The open end of a service platform needs a handrail and its front post. Measure forward from the back railing's inner face, and up from the floor.

The handrail's top is at 1,100 mm, and it starts at the back railing, a 40 mm square tube. A closed machine panel, 736 mm high, runs on from 710 mm forward, and the rail must overlap it. A moving carriage passes at 965 mm; keep at least 120 mm free, so that no arm is trapped. A 40 mm knee rail meets the post with its top at 600 mm. At floor level a 10 mm web, 226 mm high, braces the post from outside.

Under EN ISO 14122-3 it must take 264 N sideways at the top with less than 30 mm of movement, and 462 N without yielding. We make 24 a year.

Handrail and post can be one tube, which saves a mitred joint and leaves no corner beside the moving carriage. I bend it from 40 x 40 x 4 mm S235 hollow section, with a 180 mm radius on its centre line.

The post's axis stands 800 mm forward, so its face is at 820 mm. That overlaps the panel by 110 mm and leaves 145 mm to the carriage.

Taken as a free post, 264 N at the top moves it 264 x 1,100³ / (3 x 210,000 x 110,700) = 5 mm. At 462 N the foot sees 508 N m, or 508,000 / 5,540 = 92 MPa.

Welding closes both ends, one on the floor and one on the back rail. A 3.5 mm vent on the underside lets hot air out.

CAD program (CadQuery, mm):

```python
"""End rail, in the machine's coordinates: the back railing's inner face is at y = 1710, forward is -y, and the floor is at z = 2834."""

import cadquery as cq

TUBE_WALL = 4
PLATFORM_Z = 2750
PLATFORM_BACK = 1750
JOIST_H = 80
FLOOR_T = 4
FLOOR_TOP = PLATFORM_Z + JOIST_H + FLOOR_T
GUARD_RAIL_H = 1100
GUARD_TUBE = 40
HANDRAIL_TOP = FLOOR_TOP + GUARD_RAIL_H
TUBE_VENT = 3.5
END_RAIL_Y = (910, PLATFORM_BACK - GUARD_TUBE)
END_RAIL_BEND = 180


def rounded_square(side, radius):
    return cq.Sketch().rect(side, side).vertices().fillet(radius).reset()


(front, back), level = END_RAIL_Y, HANDRAIL_TOP - GUARD_TUBE / 2

middle = (
    cq.Workplane("YZ")
    .moveTo(front, FLOOR_TOP)
    .lineTo(front, level - END_RAIL_BEND)
    .tangentArcPoint((front + END_RAIL_BEND, level), relative=False)
    .lineTo(back, level)
    .wire()
)
section = rounded_square(GUARD_TUBE, 2 * TUBE_WALL).face(
    rounded_square(GUARD_TUBE - 2 * TUBE_WALL, TUBE_WALL), mode="s"
)
part = cq.Workplane("XY", origin=(0, front, FLOOR_TOP)).placeSketch(section).sweep(middle)

vent = (
    cq.Workplane("XY", origin=(0, (front + back) / 2, HANDRAIL_TOP - GUARD_TUBE))
    .circle(TUBE_VENT / 2)
    .extrude(TUBE_WALL)
)

result = part.cut(vent)
```
